- Job: holds the rear shaft bearing of a solenoid, seats the return spring and backs the plunger's inward stop. It mustn't attract the plunger.
- Datum: rear face of a steel ring; distances count rearward on the axis.
- Ring: hub 39.98 mm across, 5 mm high. Three tapped M3 holes, 4.5 mm deep, on a 51 mm circle, for M3 x 8 screws.
- Plunger: 33 mm across, rear end at 26 mm at rest, moving away from there. Its back is hollow: 25 mm across, narrowing to 21 mm at 12 mm depth.
- Stop: rubber ring 35 x 25 x 2 mm, right behind the plunger.
- Bearing: ball bushing 8 x 15 x 17 mm, with a 1 mm snap ring. It must run true with the hub. A short span to the front bearing is wanted.
- Spring: 22 mm outside, 19.4 mm inside, front end at 30.5 mm, up to 21 N. At full travel the plate behind it comes forward to 42.5 mm.
- Snap ring round the outside: 61.6 mm bore.
- 3,000 a year.

Steel here would draw the plunger backward, so the carrier is aluminium, turned from bar.

It is a cup. A 58 mm flange, 4 mm thick, takes three screws, which leaves 4 mm of each in the steel ring. The 40 mm pilot bore fits the hub with 0.02 mm of play. A barrel with a 35.5 mm bore and 2 mm wall clears the plunger and ends in a floor at 28 mm, where the rubber stop sits.

The bushing passes through that floor. A 19 mm nose reaches 9 mm forward of it, into the plunger's hollow, which shortens the bearing span. Behind the floor the same tube becomes the spring's guide: 18.9 mm across, 0.25 mm clear of the coils, and tapered to 18.4 mm so that they don't catch. It ends at 40 mm, 2.5 mm short of the moving plate.

The bushing goes in from the front against a lip with a 10 mm bore, and a groove takes its snap ring. Face, pilot and seat all open that way, so one chucking cuts them true.

The part in FreeCAD (millimetres):

```python
"""Carrier. Non-magnetic, so that it doesn't pull the armature back; holds the rear bushing and seats the spring. Its face, pilot bore and bushing seat all open one way."""

import FreeCAD as App
import Part
from FreeCAD import Vector

STROKE = 22
LEAD_IN = 0.5  # chamfer of the edges, and the pilot bore's extra depth over the hub
FLANGE_T = 6
RECESS_L = 1
COLLAR_L = 12
HOUSING_L = 67
BUSH_D, BUSH_L, BUSH_SUNK = 15, 17, 2.5  # ball bushing of size LM8S in an H7 seat, between a shoulder and a snap ring
SNAP_GROOVE_D = 15.5
SNAP_GROOVE_W = 1.1
ARMATURE_L = 57
POLE_COLLAR_L = 2
MOUTH_CLEAR = 1
HUB_D = 40
HUB_L = 5
CARRIER_D = 58
CARRIER_T = 4
SCREWS = 3
SCREW_PCD = 51
SCREW_HOLE = 3.4
SCREW_ANGLE = 60
PILOT_WALL, BARREL_D, BARREL_BORE, FLOOR_T = 2, 39.5, 35.5, 2.5
NOSE_D, NOSE_H, LIP_T, LIP_BORE = 19, 9, 1.5, 10
BOSS_D, BOSS_TIP_D, BOSS_LAND = 18.9, 18.4, 2
BUMPER_T = 2
COIL_AT = FLANGE_T - RECESS_L
CONE_AT = COIL_AT + POLE_COLLAR_L
ARMATURE_AT = CONE_AT + MOUTH_CLEAR + STROKE
BUMPER_AT = ARMATURE_AT + ARMATURE_L
COLLAR_AT = FLANGE_T + HOUSING_L - COLLAR_L
PILOT_D, PILOT_L = HUB_D + 2 * PILOT_WALL, HUB_L + LEAD_IN
FLOOR_Z = BUMPER_AT + BUMPER_T - COLLAR_AT
REAR_SEAT_Z = FLOOR_Z - NOSE_H + BUSH_SUNK
CARRIER_L = REAR_SEAT_Z + BUSH_L + LIP_T


def half_section(*points):
    """Half of a turned piece's section, from (diameter, z) corners."""
    corners = [Vector(d / 2, 0, z) for d, z in points]
    return Part.Face(Part.makePolygon(corners + corners[:1]))


seat, nose, lip, shoulder = FLOOR_Z + FLOOR_T, FLOOR_Z - NOSE_H, REAR_SEAT_Z + BUSH_L, PILOT_L + PILOT_WALL
body = half_section(
    (HUB_D + 2 * LEAD_IN, 0),
    (CARRIER_D - 2 * LEAD_IN, 0), (CARRIER_D, LEAD_IN),
    (CARRIER_D, CARRIER_T - LEAD_IN), (CARRIER_D - 2 * LEAD_IN, CARRIER_T),
    (PILOT_D, CARRIER_T),
    (PILOT_D, shoulder - LEAD_IN), (PILOT_D - 2 * LEAD_IN, shoulder),
    (BARREL_D, shoulder),
    (BARREL_D, seat - LEAD_IN), (BARREL_D - 2 * LEAD_IN, seat),
    (BOSS_D, seat), (BOSS_D, seat + BOSS_LAND), (BOSS_TIP_D, CARRIER_L),
    (LIP_BORE, CARRIER_L), (LIP_BORE, lip), (BUSH_D, lip),
    (BUSH_D, REAR_SEAT_Z), (SNAP_GROOVE_D, REAR_SEAT_Z),
    (SNAP_GROOVE_D, REAR_SEAT_Z - SNAP_GROOVE_W), (BUSH_D, REAR_SEAT_Z - SNAP_GROOVE_W),
    (BUSH_D, nose + LEAD_IN), (BUSH_D + 2 * LEAD_IN, nose),
    (NOSE_D, nose), (NOSE_D, FLOOR_Z), (BARREL_BORE, FLOOR_Z), (BARREL_BORE, PILOT_L),
    (HUB_D, PILOT_L), (HUB_D, LEAD_IN),
)
carrier = body.revolve(Vector(0, 0, 0), Vector(0, 0, 1), 360)

hole = Part.makeCylinder(SCREW_HOLE / 2, CARRIER_T + 2, Vector(SCREW_PCD / 2, 0, -1))
for i in range(SCREWS):
    carrier = carrier.cut(hole.rotated(Vector(0, 0, 0), Vector(0, 0, 1), SCREW_ANGLE + i * 360 / SCREWS))

result = carrier
Part.show(result)
```
